Design the end piece that closes a small double-acting hydraulic cylinder, guides its rod and lets oil in at that end. Yearly need: 400.

The datum is the barrel's end face, on the cylinder's axis. The barrel is stainless tube, 16 mm outside and 12 inside. Its mouth is plain, 14.1 mm across for 2 mm, followed by 7 mm of M14 × 1 thread. The steel rod is 6 mm. The piston must stop against your part 8 mm inside the barrel, after its full stroke. Its end face is 10.9 mm across.

Oil reaches 3 MPa and the piston lands with 340 N. Use stock O-rings: 12 × 1 at the barrel, 6 × 1.5 on the rod. The hose elbow has an M5 thread 3.5 mm long and a 7 mm sealing washer.

A frame plate runs 9 mm from the axis, and the elbow must stand out parallel to it. The barrel's foot is soldered on with your part screwed home bare, before the O-rings, piston and rod go in, to line the elbow up. With the rod in, its eye stops 15.8 mm beyond the barrel. Fine sand settles on the rod.

Brass C360 slides well on a steel rod and turns cleanly, so the gland is its own bearing. The rod runs in 6.05 mm lands on both sides of its seal. The seal's groove is 8.5 mm across, which squeezes the 1.5 mm ring to 1.25.

Six millimetres of M14 × 1 thread hold it. At 3 MPa the oil pushes out with 3 × π/4 × (14² − 6²) = 377 N, little for that thread. Behind it a 12.4 mm neck holds the barrel's O-ring in the plain mouth.

The head is 16 mm across and 15 long, which clears the frame by 1 mm and the rod's eye by 0.8. A flat for the elbow is milled 7 mm from the axis, with its port 4.5 mm up. The flat stops 0.8 mm above the shoulder, so the shoulder stays whole and backs the O-ring all round.

Inside, an 8 mm gallery leads oil past the rod. The piston lands on the ring of metal around it, at about 8 MPa.

With the seal alone, sand rides in with the rod, scores rod and brass and wears the seal until it leaks. So an oiled felt ring, 6 × 9 mm and 1.5 thick, wipes the rod first. Its groove is 8.5 mm across and 1.5 wide and ends 1 mm short of the outer face. In a 14 mm head it would leave lands of only 0.95 mm beside the seal; 15 leaves 1.45. Beyond the felt the bore opens to 6.5 mm, so that no brass runs on unwiped rod. The felt goes in with the O-rings, after the soldering.

The model, in build123d:

```python
"""Cylinder gland."""

from functools import cache
from build123d import *

UP = (0, 0, 1)
FRONT = (-1, 0, 0)
BARREL_D = 16
ROD_D = 6
GLAND_THREAD, GLAND_SPIGOT, GLAND_HEAD, GLAND_PORT = 14, 8, 15, 4.5
GLAND_SHOULDER = 0.8  # left whole under the port's flat, to back the gland's O-ring all round
SEAL_GROOVE_W = 2.1
ROD_GROOVE_D = 8.5
WIPER_GROOVE_W, WIPER_LIP, WIPER_MOUTH_D = 1.5, 1, 6.5  # for an oiled felt ring; the mouth beyond it stands clear of the sandy rod
PORT_FLAT = 7


def at(point, way=UP, x=None):
    return Location(Plane(origin=point, z_dir=way, x_dir=x))


def outline(points, plane=Plane.XY):
    """A polygon; a third number rounds that corner, or chamfers it if it is negative."""
    turn = sum(a[0] * b[1] - b[0] * a[1] for a, b in zip(points, [*points[1:], points[0]]))
    with BuildSketch(plane) as sketch:
        Polygon(*[p[:2] for p in (points if turn > 0 else points[::-1])], align=None)
        for p in points:
            if len(p) > 2:
                (fillet if p[2] > 0 else chamfer)(sketch.vertices().sort_by_distance((p[0], p[1], 0))[0], abs(p[2]))
    return sketch.sketch


def spun(points):
    """A turned section, as (diameter, z)."""
    return outline([(p[0] / 2, *p[1:]) for p in points], Plane.XZ)


def bore(places, d, depth):
    with Locations(*places):
        Cylinder(d / 2, depth, align=(Align.CENTER, Align.CENTER, Align.MAX), mode=Mode.SUBTRACT)


def block(low, high, mode=Mode.ADD):
    with Locations(tuple(map(min, low, high))):
        Box(*[abs(b - a) for a, b in zip(low, high)], align=Align.MIN, mode=mode)


ROD_SEAL_AT = GLAND_HEAD - 5


@cache
def make_cylinder_gland():
    relief, low, high = 12.4, ROD_SEAL_AT - SEAL_GROOVE_W / 2, ROD_SEAL_AT + SEAL_GROOVE_W / 2
    guide, gallery = ROD_D + 0.05, ROD_D + 2
    wiper_low, wiper_high = GLAND_HEAD - WIPER_LIP - WIPER_GROOVE_W, GLAND_HEAD - WIPER_LIP
    with BuildPart() as gland:
        revolve(spun([(gallery, -GLAND_SPIGOT), (GLAND_THREAD - 1.4, -GLAND_SPIGOT), (GLAND_THREAD, 0.7 - GLAND_SPIGOT), (GLAND_THREAD, -2), (relief, -2), (relief, 0), (BARREL_D, 0), (BARREL_D, GLAND_HEAD - 1),
                      (BARREL_D - 2, GLAND_HEAD), (WIPER_MOUTH_D, GLAND_HEAD, -0.3), (WIPER_MOUTH_D, wiper_high), (ROD_GROOVE_D, wiper_high), (ROD_GROOVE_D, wiper_low), (guide, wiper_low), (guide, high), (ROD_GROOVE_D, high), (ROD_GROOVE_D, low), (guide, low), (guide, GLAND_PORT + 3), (gallery, GLAND_PORT + 3)]), Axis.Z)
        block((-BARREL_D, -BARREL_D, GLAND_SHOULDER), (-PORT_FLAT, BARREL_D, GLAND_HEAD), Mode.SUBTRACT)
        bore([at((-PORT_FLAT, 0, GLAND_PORT), FRONT)], 5, PORT_FLAT)
    return gland.part


result = make_cylinder_gland()
```
